- Holds the upper and lower shells of a pool cleaner together, one at the front and one at the rear. The owner opens it with a fingertip.
- Datum: the seam between the shells, and the wheel axle 84.5 mm behind the body's face.
- Both shells have a recess 35 mm wide and 1.2 mm deep. Below the seam it curves under the body.
- The body's face above the seam is part of an ellipse about the axle, with half axes of 84.5 mm lengthwise and 61.5 mm upward. Below the seam it rounds 25.5 mm inward to the underside, 30 mm below the seam.
- Upper shell: a pocket 25 mm wide, whose sill lies 14.5 mm above the seam and is 1.9 mm thick. Its top lies 25 mm above the seam, and its back 74 mm from the axle.
- Lower shell: a notch 34 mm wide in the underside, 64 to 72 mm from the axle. Its outer edge lies 24 mm below the seam. A 2 mm rib stands in its middle.
- Load: lifted by the upper shell, the pair carries 20 N, plus water still draining.
- Chlorinated water and sun.
- 40,000 a year.

One springy strap can do the whole job, so there is no hinge or pin. Acetal suits it because it flexes many times without taking a set, and moulding gives both hooks at once. Sun makes plain acetal brittle, so it has to be a UV-stabilised grade, and a copolymer, which stands chlorine better.

The strap is 33 mm wide and 1.8 mm thick, and follows the curve of the shells. At the top a hook 22 mm wide enters the pocket and dips 0.85 mm behind the sill, so the strap stays on the upper shell when its lower end is free, as long as that shell is upright. Turned over, the strap can slide off the sill and fall out. At the bottom a ramped barb stands 0.7 mm up behind the notch's edge. The ramp lets it click shut with a push.

A lip reaches below the barb, to 37 mm under the seam, which is 7 mm below the body. A fingertip takes hold of it there and pulls it outward and down. A lip that ended inside the notch would be out of reach: it leaves only 5.5 mm of the notch free, and a fingertip is about 10 mm thick. A slit of 2.6 mm straddles the rib and keeps the strap from creeping sideways. The release force has to be tested.

CAD program (build123d, mm):

```python
"""Latch."""

from math import radians, sqrt, tan
from build123d import *

WALL = 2.5
DRAFT = tan(radians(0.6))
CHANNEL = (36.5, 84.5, 61.5, 25.5)
FLOOR_Z = -30
LATCH_W, LATCH_T, LATCH_TOP, LATCH_END = 33, 1.8, 17.5, 69.5
RECESS_D = 1.2
POCKET_W, POCKET_Z, POCKET_Y = 25, (14.5, 25), 74
CATCH_Y = (64, 72)
CATCH_RIB = 2
LIP_Z = -37  # 7 mm below the body, where a fingertip has room behind the lip
SLIT_Z = -23
HOOK_BARB, BARB = 0.85, 0.7  # a fingertip behind the latch's lip should free the lower one with under 20 N, which has yet to be tested


def faceted(*levels):
    """A solid with flat faces through polygons whose sides are parallel from level to level."""
    sides = [(a[k - 1], a[k], b[k], b[k - 1]) for a, b in zip(levels, levels[1:]) for k in range(len(a))]
    return Solid(Shell([Face(Wire.make_polygon(corners)) for corners in (levels[0], levels[-1], *sides)])).fix()


def block(x0, x1, y0, y1, z0, z1, lean=0.0):
    """A block with this plan at z0, whose sides lean in toward z1."""
    (x0, x1), (y0, y1) = sorted((x0, x1)), sorted((y0, y1))
    return faceted(*([(x0 + d, y0 + d, z), (x1 - d, y0 + d, z), (x1 - d, y1 - d, z), (x0 + d, y1 - d, z)] for z, d in ((z0, 0), (z1, lean * abs(z1 - z0)))))


def across(points, x0, x1):
    """An outline of (y, z), drawn out along x."""
    return Solid.extrude(Face(Wire.make_polygon([(x0, y, z) for y, z in points])), (x1 - x0, 0, 0))


def outline(points, plane=Plane.XY):
    """A closed wire. A corner is (u, v); a list of one point is the middle of an arc, a longer list lies on a smooth curve."""
    edges, last, via = [], points[0], []
    for point in [*points[1:], points[0]]:
        if isinstance(point, list):
            via = point
            continue
        run = [plane.from_local_coords((*p, 0)) for p in (last, *via, point)]
        edges.append(Edge.make_line(*run) if not via else Edge.make_three_point_arc(*run) if len(via) == 1 else Edge.make_spline(run))
        last, via = point, []
    return Wire(edges)


def both(shape, plane=Plane.YZ):
    return [shape, shape.mirror(plane)]


def on_barrel(z, depth=0):
    """How far the body's face, or a recess in it, lies from the axle at height z above the seam."""
    return (CHANNEL[1] - depth) * sqrt(1 - (z / (CHANNEL[2] - depth)) ** 2)


def on_nose(t, depth=0):
    """The same under the seam: (distance, height) at t, from 0 at the seam to 1 at the body's underside."""
    half, nose, low = CHANNEL[1] - depth, CHANNEL[3] - depth, FLOOR_Z + depth
    poles = [(half, 0), (half - 0.3, 0.55 * low), (half - 0.45 * nose, low), (half - nose, low)]
    weights = [(1 - t) ** 3, 3 * t * (1 - t) ** 2, 3 * t * t * (1 - t), t**3]
    return tuple(sum(w * p[i] for w, p in zip(weights, poles)) for i in (0, 1))


def latch_wire(x, g):
    """The latch's side view: hook, strap, finger lip and ramped barb; g takes stock off all round, for draft."""
    inner, outer = RECESS_D - 0.1 - g, RECESS_D - 0.1 - LATCH_T + g
    hook = POCKET_Z[0] + 0.05 + g
    catch = next(on_nose(k / 200, RECESS_D)[1] for k in range(200) if on_nose(k / 200, RECESS_D)[0] <= CATCH_Y[1]) + BARB - g
    behind = on_barrel(hook, 1.2 * WALL) - 0.25 - g
    points = [(on_barrel(LATCH_TOP - 1.5, outer), LATCH_TOP - 1.5), [(on_barrel(8, outer), 8)], on_nose(0, outer), [on_nose(t, outer) for t in (0.2, 0.4, 0.55)], on_nose(0.66, outer),
              (LATCH_END + LATCH_T - g, LIP_Z + 0.8), [(LATCH_END + LATCH_T / 2, LIP_Z + g)], (LATCH_END + g, LIP_Z + 0.8), (LATCH_END + g, catch - 1.4),
              (CATCH_Y[1] - 0.7, catch), (CATCH_Y[1] - 0.15 - g, catch), (CATCH_Y[1] - g, catch - BARB - g), on_nose(0.6, inner), [on_nose(t, inner) for t in (0.45, 0.3, 0.15)], on_nose(0, inner), [(on_barrel(7, inner), 7)],
              (on_barrel(hook, inner), hook), (behind + 0.15, hook), (behind, hook - HOOK_BARB), (behind - 0.8, hook - HOOK_BARB), (POCKET_Y + 1.5 + g, hook + 0.6), (POCKET_Y + 1.5 + g, LATCH_TOP - g), (on_barrel(LATCH_TOP, outer) - 1.2, LATCH_TOP - g)]
    return outline(points, Plane.YZ.offset(x))


def latch_slit():
    return block(-CATCH_RIB / 2 - 0.3, CATCH_RIB / 2 + 0.3, 60, 95, SLIT_Z, -45, -DRAFT)


half, hook = LATCH_W / 2, POCKET_W / 2 - 1.5
with BuildPart() as latch:
    add(Solid.make_loft([latch_wire(-half, 0.2), latch_wire(0, 0), latch_wire(half, 0.2)], ruled=True))
    # The hook is narrower than the strap, whose top corners are round
    beside = [(on_barrel(z, RECESS_D - 0.4), z) for z in (POCKET_Z[0] - 2, LATCH_TOP + 1)]
    add(both(across([*beside, (70, LATCH_TOP + 1), (70, POCKET_Z[0] - 2)], hook, half + 1)), mode=Mode.SUBTRACT)
    corner = outline([(half - 3, LATCH_TOP + 0.1), [(half - 0.8, LATCH_TOP - 0.8)], (half + 0.1, LATCH_TOP - 3), (half + 1, LATCH_TOP + 1)], Plane.XZ.offset(-70))
    add(both(Solid.extrude(Face(corner), (0, 25, 0))), mode=Mode.SUBTRACT)
    add(latch_slit(), mode=Mode.SUBTRACT)

result = latch.part
```
